- Job: close the underside of one end leg of an 800 A busway elbow section, and hang it.
- Datum: the elbow's corner on the centre lines; x runs out along the leg, z = 0 is the face toward the bars. The middle leg lies toward -y, and its cover meets this one at 45° through the datum.
- The housing ends at x = 390.
- Hanger: grips rims 128 mm wide, 26 mm from z = 0, with inward beads 1.5 x 3 mm. Load up to 1.01 kN (90 kg plus half of the section's 26.5 kg).
- Two channels: flanges to y = ±44; 6.2 mm holes at x = 90, 330 and 367.5 on y = ±35, and at x = 30 on y = 35. A short circuit parts them with 31 kN/m, shared with the top cover.
- End block: 121 x 45 x 23 mm, slid in flush with the end.
- Sealant must pass under the block to cords ending at x = 386, y = ±20.
- The -y edge must be recognisable unlabelled.
- IP54; 1,000 a year, six lengths per product sharing one profile.

Hanger, end block and channels can all use one section along the leg, so this is a sawn length of extrusion. Six lengths per product share the die. 6063-T6 suits thin extruded walls and can be welded at the mitre.

- **Rims:** 3 mm thick and 122 mm apart inside, which gives the block 0.5 mm each side. The beads serve the hanger and also keep the block from lifting out.
- **Floor:** 3 mm thick, it ties the channels together. Bolts stand at most 240 mm apart; one taking a whole pitch carries 31 x 240 / 2 = 3.7 kN. All seven holes are drilled at 6.2 mm together with the flanges, so that the load is shared.
- **End notch:** 52 mm wide and 4 mm deep. It reaches x = 386 and spans both cords, so sealant can join their ends to the bead under the block. With a straight edge the floor would cover them.
- **Lips:** 9 mm deep on the -y edge and 2 mm on the other, which marks the phase order.

The part in FreeCAD (millimetres):

```python
"""Bottom far cover."""

import math
import FreeCAD as App
import Part
from FreeCAD import Vector

OFFSET = 500
LEG = 390  # to the housing's end
WIDTH = 128
HEIGHT = 114
WALL = 3
INNER, OUTER = 1, -1  # side of a leg: toward the middle leg, or away from it
TRAY = 23  # depth inside the rims
BEAD_OUT, BEAD_HIGH = 1.5, 3  # along the rims, for hanger clamps
ROOT_CHAMFER = 2.5
LEFT_LIP, RIGHT_LIP = 9, 2
LEFT_RIB, RIGHT_RIB = 8, 3
RIB_AT, RIB_TIP, RIB_ROOT = 46, 2.5, 4
PROFILE_R = 0.5
CORNER_R = 3  # outside the elbows
NOTCH_WIDE, NOTCH_DEEP, NOTCH_R = 52, 4, 3  # lets the sealant under the end block and onto the cords' ends
COVER_HIGH = WALL + TRAY
BLOCK_LONG = 45
BLOCK_AT = LEG - BLOCK_LONG / 2
BOLT_HOLE = 6.2  # covers and flanges are drilled together before coating, clamped on a steel dummy of the stack
BOLT_ROW = 35  # both covers have the same pattern
CORNER_BOLT, FIRST_BOLT, END_BOLT = 30, 90, 330
LEG_HOLES = [(CORNER_BOLT, OUTER * BOLT_ROW)] + [(x, side * BOLT_ROW) for x in (FIRST_BOLT, END_BOLT) for side in (OUTER, INNER)]
BLOCK_HOLES = [(BLOCK_AT, side * BOLT_ROW) for side in (OUTER, INNER)]


def rounded_face(points, radius):
    """A flat polygon with all its corners rounded."""
    corners = []
    for i, corner in enumerate(points):
        back = (points[i - 1] - corner).normalize()
        ahead = (points[(i + 1) % len(points)] - corner).normalize()
        half = back.getAngle(ahead) / 2
        inward = (back + ahead).normalize()
        reach = radius / math.tan(half)
        corners.append((corner + back * reach,
                        corner + inward * (radius / math.sin(half) - radius),
                        corner + ahead * reach))
    edges = []
    for i, (start, middle, end) in enumerate(corners):
        edges.append(Part.Arc(start, middle, end).toShape())
        edges.append(Part.LineSegment(end, corners[(i + 1) % len(corners)][0]).toShape())
    return Part.Face(Part.Wire(edges))


def cover_outline():
    """The extrusion's corners as (y, z), with the deep lip on the side of +y."""
    edge, rim = WIDTH / 2, WIDTH / 2 - WALL
    bead = rim - BEAD_OUT
    tray = [(edge, COVER_HIGH), (bead, COVER_HIGH), (bead, COVER_HIGH - BEAD_HIGH), (rim, COVER_HIGH - BEAD_HIGH),
            (rim, WALL + ROOT_CHAMFER), (rim - ROOT_CHAMFER, WALL)]
    left = [(RIB_AT, 0), (RIB_AT, -LEFT_RIB), (RIB_AT + RIB_TIP, -LEFT_RIB), (RIB_AT + RIB_ROOT, 0), (rim, 0),
            (rim, BEAD_HIGH - LEFT_LIP), (bead, BEAD_HIGH - LEFT_LIP), (bead, -LEFT_LIP), (edge, -LEFT_LIP)]
    right = [(RIB_AT, 0), (RIB_AT, -RIGHT_RIB), (RIB_AT + RIB_ROOT, -RIGHT_RIB), (RIB_AT + RIB_ROOT, 0), (rim, 0),
             (rim, -RIGHT_LIP), (edge, -RIGHT_LIP)]
    return left + tray + [(-y, z) for y, z in reversed(right + tray)]


def cover():
    """A length of the extrusion, sawn to the plan, rounded at the mitre's tip and drilled."""
    half = WIDTH / 2
    profile = rounded_face([Vector(-OFFSET, y, z) for y, z in cover_outline()], PROFILE_R)
    length = profile.extrude(Vector(2 * OFFSET, 0, 0))

    plan = [(-half, -half), (LEG, -half), (LEG, half), (half, half), (-half, -half)]
    sawn = Part.Face(Part.makePolygon([Vector(x, y, -HEIGHT) for x, y in plan]))
    length = length.common(sawn.extrude(Vector(0, 0, 2 * HEIGHT)))

    tip = Part.makeBox(2 * CORNER_R, 2 * CORNER_R, HEIGHT, Vector(-half - CORNER_R, -half - CORNER_R, -LEFT_LIP))
    tip = tip.cut(Part.makeCylinder(CORNER_R, HEIGHT, Vector(-half + CORNER_R, -half + CORNER_R, -LEFT_LIP)))
    length = length.cut(tip)

    holes = [Part.makeCylinder(BOLT_HOLE / 2, HEIGHT, Vector(x, y, -LEFT_LIP)) for x, y in LEG_HOLES + BLOCK_HOLES]
    return length.cut(Part.makeCompound(holes))


def make_top_far_cover():
    notch = rounded_face([Vector(LEG - NOTCH_DEEP, -NOTCH_WIDE / 2, 0), Vector(LEG + NOTCH_DEEP, -NOTCH_WIDE / 2, 0),
                          Vector(LEG + NOTCH_DEEP, NOTCH_WIDE / 2, 0), Vector(LEG - NOTCH_DEEP, NOTCH_WIDE / 2, 0)],
                         NOTCH_R)
    return cover().cut(notch.extrude(Vector(0, 0, WALL)))


piece = make_top_far_cover()

result = piece.mirror(Vector(0, 0, 0), Vector(0, 1, 0))
Part.show(result)
```
